A door latch has a steel tongue that swings a quarter turn behind the enclosure's painted frame. Its end needs a sliding tip that draws the door in and spares the paint.

The tongue's end is 12 mm wide and 3.5 mm thick, zinc plated, with a 3.5 mm hole on its centre line, 5.5 mm from the tip and 31 mm from the pivot. Locked, its front face runs 1.5 mm behind the frame. The frame's edge is 30 mm from the pivot.

When turning starts, the door still has to come in by 2.1 mm against its seal, with about 100 N at this point. With the latch open, the frame's edge lies 28 mm from the tongue's centre line on the leading side, and a rod 8.3 mm from it on the other. The tip must never come off. 20,000 a year.

To slide on paint under 100 N without grease, I choose acetal. It is injection moulded straight onto the tongue and through its hole, so it is locked on without a fastener.

The shoe wraps the last 9.5 mm of the tongue with 1.5 mm of plastic on both faces, both sides and the end. The front layer fills the 1.5 mm to the frame exactly.

On the leading side a ramp runs out 15 mm at 10°. It rises 15 x tan 10° = 2.6 mm, more than the 2.1 mm the door has to come in, so its edge starts behind the frame. The ramp ends 22.5 mm from the tongue's centre line, 5.5 mm short of the frame's edge when the latch is open. On the other side the shoe reaches only 7.5 mm, which clears the rod by 0.8 mm.

The mould parts 1 mm above the tongue's rear face, with 1° of draft each way. The ramp's thin edge is still 1.4 mm thick.

The part in CadQuery (millimetres):

```python
"""Cam shoe. Moulded over the tongue and through its hole, which is the origin; the ramp leads it behind the frame."""

import cadquery as cq

CAM_T, CAM_W, TONGUE = 3.5, 16, 36.5
TONGUE_W, SHOE_HOLE = 12, 3.5  # the tongue's end is narrower, so that its shoe passes the rod
SHOE_AT = (-31, (TONGUE_W - CAM_W) / 2)
SHOE_T, SHOE_L, SHOE_PARTING, RAMP_L, RAMP_ANGLE = 1.5, 11, 1, 15, 10
DRAFT = 1

wide, top = TONGUE_W + 2 * SHOE_T, CAM_T + SHOE_T
tongue_end = -TONGUE - SHOE_AT[0]
middle = tongue_end - SHOE_T + SHOE_L / 2

upper = (
    cq.Workplane("XY", origin=(middle, -RAMP_L / 2, SHOE_PARTING))
    .placeSketch(cq.Sketch().rect(SHOE_L, wide + RAMP_L).vertices().fillet(SHOE_T))
    .extrude(top - SHOE_PARTING, taper=DRAFT)
)
lower = (
    cq.Workplane("XY", origin=(middle, 0, SHOE_PARTING))
    .placeSketch(cq.Sketch().rect(SHOE_L, wide).vertices().fillet(SHOE_T))
    .extrude(-SHOE_PARTING - SHOE_T, taper=DRAFT)
)
ramp = (
    cq.Workplane("XY", origin=(0, -wide / 2, top))
    .transformed(rotate=(RAMP_ANGLE, 0, 0))
    .rect(2 * SHOE_L, 4 * RAMP_L)
    .extrude(top)
)
tongue = (
    cq.Workplane("XY")
    .moveTo(tongue_end + SHOE_L / 2, 0)
    .rect(SHOE_L, TONGUE_W)
    .moveTo(0, 0)
    .circle(SHOE_HOLE / 2)
    .extrude(CAM_T)
)

result = upper.union(lower).cut(ramp).cut(tongue)
```
